- Adjustable upper seat for a pipette's spring-loaded stop collar. Turning it corrects the delivered volume.
- Datum: its lower face in the nominal position, z up.
- Handle: internal thread M18 x 1 up to z 4, then a plain mouth of 18.25 mm, open above.
- Collar below: flange 16.5 mm across, pushed up with 14 N in the nominal position and 16 N one turn lower. The push vanishes whenever the plunger goes past the stop.
- Plunger rod through the middle: 10.4 mm, up to 10.8 mm at the lowest position.
- A dry O-ring, 16.5 mm bore and 1 mm cord, must brake the nut in the plain mouth so that it never creeps.
- It is adjusted from above by a pin tool, up to one turn either way.
- Occasional ethanol from wiping.
- Yearly need: 100,000.

The thread carries 16 N at most, so a moulded acetal ring is strong enough, and two mould jaws form its thread and groove.

The thread is 5 mm long, of which 4 mm engage at the nominal position. One turn moves the stop by 1 mm.

Above the thread, a groove 1.5 mm wide and 16.6 mm in diameter holds the O-ring in the plain mouth. The gap there is about 0.84 mm for a 1 mm cord, a squeeze of 16%. This friction holds the setting even while the collar has left the nut. A 1 mm rim closes the groove.

The bore starts at 11.1 mm and clears the rod at its thickest. Four 1.3 mm holes on a 14 mm circle take the tool. They are 2.5 mm deep and end level with the top of the thread.

The part in OpenSCAD (millimetres):

```openscad
// Calibration nut. Guides the rod and sets the first stop; its thread bears only the push of the collar's spring, 16 N at most, and its groove carries the brake ring

$fn = 96;

DRAFT = 0.55;
FIT = 0.1;
ROD_D = 10.4;
TOP_THREAD = 18;
CAL_THREAD_L = 5;
CAL_NUT_H = 7.5;
TOOL_CIRCLE = 14;
TOOL_HOLE = 1.3;
GROOVE_D = 16.6;
GROOVE_W = 1.5;
ROD_BORE = ROD_D + 0.7;
eps = 0.01;

// What a drafted wall moves over this height.
function lean(height) = height * tan(DRAFT);

r = ROD_BORE / 2;
crest = TOP_THREAD / 2;
lip = CAL_THREAD_L + GROOVE_W;

module nut() {
    difference() {
        rotate_extrude()
            polygon([
                [r, 0],
                [crest, 0],
                [crest, CAL_THREAD_L],
                [GROOVE_D / 2, CAL_THREAD_L],
                [GROOVE_D / 2, lip],
                [crest - FIT, lip],
                [crest - FIT, CAL_NUT_H],
                [r + lean(CAL_NUT_H), CAL_NUT_H]
            ]);

        for (a = [45 : 90 : 315])
            rotate([0, 0, a])
                translate([TOOL_CIRCLE / 2, 0, CAL_THREAD_L])
                    cylinder(d = TOOL_HOLE, h = CAL_NUT_H - CAL_THREAD_L + eps);
    }
}

nut();
```
